We need a conductor from a circuit board to the terminal of a small gearmotor lying on it. Each robot car has four such joints, so 40,000 a year.

Take the centre of the board's hole, at the top face, as datum. The hole is 0.8 mm and the board 1.6 mm thick. The motor's tag is a flat brass strip, 0.3 thick and 1.6 high, standing on edge, with its middle 5.0 mm above the board. It runs from 2.0 to 4.5 mm away from the datum, where the motor's plastic cap begins. Its near face lies 0.3 mm to the side of the hole's centre. Up to 1.5 mm may stand out below the board.

The motor takes 0.4 A when stalled. Both ends are soldered by hand.

A stiff wire keeps its shape. Loose in its hole it would slide down, so tweezers hold it against the tag while that end is soldered; it then stays put for the other end, which a stranded lead doesn't. I use 0.6 mm copper, tinned. It passes the 0.8 mm hole freely, and its side just touches the tag, whose face is 0.3 mm off the hole's centre.

One bend is enough. The upright leg is 7.6 mm to the wire's centre: 1 mm below the board for the solder, 1.6 through it and 5.0 up to the middle of the tag. The other leg reaches 4 mm out, so it lies along the tag for 2 mm and stops 0.5 mm short of the plastic cap. The bend has a 1 mm radius on the centre line.

Current is no concern. About 11 mm of this wire has 0.7 milliohm, which drops 0.3 mV at 0.4 A.

The model, in OpenSCAD:

```openscad
// Motor link. The origin is the middle of the wire's lower end, 2.6 mm below the datum on the board's top face; z is up and x runs along the tag.

$fn = 96;

BOARD_T = 1.6;
WHEEL_D = 46;
MOTOR_H = 10;
LINK_D = 0.6;
LINK_BEND = 1;
LINK_REACH = 4;
AXLE_Z = WHEEL_D / 2;
CHASSIS_TOP = AXLE_Z - MOTOR_H / 2;
CHASSIS_Z = CHASSIS_TOP - BOARD_T;
LEAD_OUT = 1;  // soldered leads stand out under their board
MOTOR_LINK_H = AXLE_Z - CHASSIS_Z + LEAD_OUT;
eps = 0.01;

module link() {
    // upright leg
    cylinder(h = MOTOR_LINK_H - LINK_BEND + eps, d = LINK_D);

    // bend
    translate([LINK_BEND, 0, MOTOR_LINK_H - LINK_BEND])
        rotate([90, 0, 0])
            rotate([0, 0, 90])
                rotate_extrude(angle = 90)
                    translate([LINK_BEND, 0])
                        circle(d = LINK_D);

    // leg along the tag
    translate([LINK_BEND - eps, 0, MOTOR_LINK_H])
        rotate([0, 90, 0])
            cylinder(h = LINK_REACH - LINK_BEND + eps, d = LINK_D);
}

link();
```
